- Closes the back of a robot's base and carries its connections and wiring parts, so that all of it draws out as one unit.
- Datum: table level on the centre plane, seen from behind.
- Base: rear face 98 wide and 149 high, bare metal; opening 74 wide, z = 10 to 136, cast with corners of radius 5 in a wall 7 thick; M4 threads at ±43, z = 28 and 126. Inside, the floor is at z = 8. A motor ends at z = 65, from 95 mm inward.
- Outside: two M20 cable glands, a 15-pole D-sub, two M12 and one M10 air unions.
- Inside, reachable when drawn out: circuit board 44 × 54, terminal block 60 × 14 × 14, backup cell Ø14.5 × 50, earth stud M4.
- Cable screens are earthed through this part, and so is the base, which holds a 200 V motor: the earth lead ends on the stud, and the plate is screwed to the base's bare face.
- Dry room; 1,200 a year.

One bent sheet can be both the door and the tray behind it. I cut it from 2 mm DC01 by laser, bend it once and zinc plate it, so that it also joins the screens and the base to earth.

- The door is 96 × 132, just inside the base's edges at the sides and top, with four Ø4.5 holes.
- The shelf is 68 wide and passes the 74 mm opening with 3 to spare on each side, but only above its rounded corners. In place, lower edges 68 apart would clear these by just 0.5, which the screws' play and the casting's tolerance can use up. So the shelf is only 64 wide from the door to 9 inward, 2 past the wall, which leaves 1 there; the wider rest goes through held a little higher. The shelf lies at z = 11 to 13, clear of the opening's lower edge, and reaches 82 inward, 13 short of the motor.
- Ø4.2 holes in the shelf take clinch standoffs for board, block and cell clip, and a Ø4 hole takes the earth stud. No screw heads stand out below, where only 1 mm is free at the opening.
- The glands sit low, at z = 58. The D-sub stands upright beside the air unions, so that all of them fit within the opening's width.

CAD program (CadQuery, mm):

```python
"""Rear plate, seen from behind: x across, y up from the table (the brief's z), z outward from the base's rear face."""

import math
import cadquery as cq


def polar(radius, angle, centre=(0, 0)):
    return centre[0] + radius * math.cos(math.radians(angle)), centre[1] + radius * math.sin(math.radians(angle))


def ring(pcd, angles, centre=(0, 0)):
    return [polar(pcd / 2, angle, centre) for angle in angles]


CLEAR = {3: 3.4, 4: 4.5, 5: 5.5, 6: 6.6, 8: 9}
SHEET = 2
REAR_PLATE_W, REAR_PLATE_Z, SHELF_W, SHELF_L, SHELF_Z = 96, (15, 147), 68, 82, 11
SHELF_NECK = 64, 9  # width, and length inward from the door: clears the rounded corners of the base's opening
REAR_SCREWS = [(x, z) for x in (-43, 43) for z in (28, 126)]
GLANDS = [(-20, 58), (20, 58)]
REAR_AIR = [((8, 100), 6), ((26, 100), 6), ((26, 80), 4)]
REAR_DSUB = (-24, 96)
SHELF = cq.Plane((0, SHELF_Z, 0), (1, 0, 0), (0, 1, 0))
BOARD_AT = (-10, 37)
CLINCH_HOLE = 4.2
BOARD_HOLES = [(x, y) for x in (-18, 18) for y in (-23, 23)]
BOARD_POSTS = [(BOARD_AT[0] + x, BOARD_AT[1] + y) for x, y in BOARD_HOLES]
CELL_AT = (24, 42)
EARTH_AT = (24, 11)
BLOCK_AT = (0, 76)
BLOCK_HOLES = ring(27, (0, 180))
BLOCK_POSTS = [(x, BLOCK_AT[1]) for x, _ in BLOCK_HOLES]
GLAND_THREAD = 20
BULKHEAD = {6: (12, 14), 4: (10, 12)}  # by tube: thread, across flats
DSUB_CUTOUT = (28.8, 11.4)
DSUB_SCREWS = 33.3
DSUB_HOLE = 3.2
HOLE_PLAY = 0.3  # round panel hardware in laser-cut holes


def holes(plane, spots, d):
    return cq.Workplane(plane).pushPoints(spots).circle(d / 2).extrude(SHEET)


def bent_shelf():
    """Sheet bent at an inner radius of one thickness, from the plate's lower edge inward."""
    y, z = SHELF_Z + 2 * SHEET, -SHEET  # centre of the bend
    return (
        cq.Workplane("YZ")
        .moveTo(REAR_PLATE_Z[0] + 1, 0)
        .lineTo(y, 0)
        .threePointArc(polar(SHEET, 135, (y, z)), (y - SHEET, z))
        .lineTo(SHELF_Z + SHEET, -SHELF_L)
        .lineTo(SHELF_Z, -SHELF_L)
        .lineTo(SHELF_Z, z)
        .threePointArc(polar(2 * SHEET, 135, (y, z)), (y, SHEET))
        .lineTo(REAR_PLATE_Z[0] + 1, SHEET)
        .close()
        .extrude(SHELF_W / 2, both=True)
    )


def service_holes(air, dsub):
    cutout = (
        cq.Workplane("XY", origin=(*dsub, 0))
        .rect(DSUB_CUTOUT[1], DSUB_CUTOUT[0])
        .extrude(SHEET)
        .edges("|Z")
        .fillet(1.5)
    )
    screws = cq.Workplane("XY", origin=(*dsub, 0)).slot2D(DSUB_SCREWS + DSUB_HOLE, DSUB_HOLE, 90).extrude(SHEET)
    tools = cutout.union(screws)
    for spot, tube in air:
        tools = tools.union(holes("XY", [spot], BULKHEAD[tube][0] + HOLE_PLAY))
    return tools


def rear_plate_flat():
    return (
        cq.Workplane("XY")
        .center(0, sum(REAR_PLATE_Z) / 2)
        .rect(REAR_PLATE_W, REAR_PLATE_Z[1] - REAR_PLATE_Z[0])
        .extrude(SHEET)
        .edges("|Z")
        .fillet(3)
        .cut(holes("XY", REAR_SCREWS, CLEAR[4]))
        .cut(holes("XY", GLANDS, GLAND_THREAD + HOLE_PLAY))
        .cut(service_holes(REAR_AIR, REAR_DSUB))
    )


# narrows the shelf to its neck, bend included
neck = (
    cq.Workplane("XY")
    .pushPoints([(side * SHELF_W / 2, REAR_PLATE_Z[0] / 2) for side in (-1, 1)])
    .box(SHELF_W - SHELF_NECK[0], REAR_PLATE_Z[0], 2 * SHELF_NECK[1])
)

result = (
    rear_plate_flat()
    .union(bent_shelf())
    .cut(neck)
    .cut(holes(SHELF, [*BOARD_POSTS, *BLOCK_POSTS, CELL_AT], CLINCH_HOLE))
    .cut(holes(SHELF, [EARTH_AT], 4))
)
```
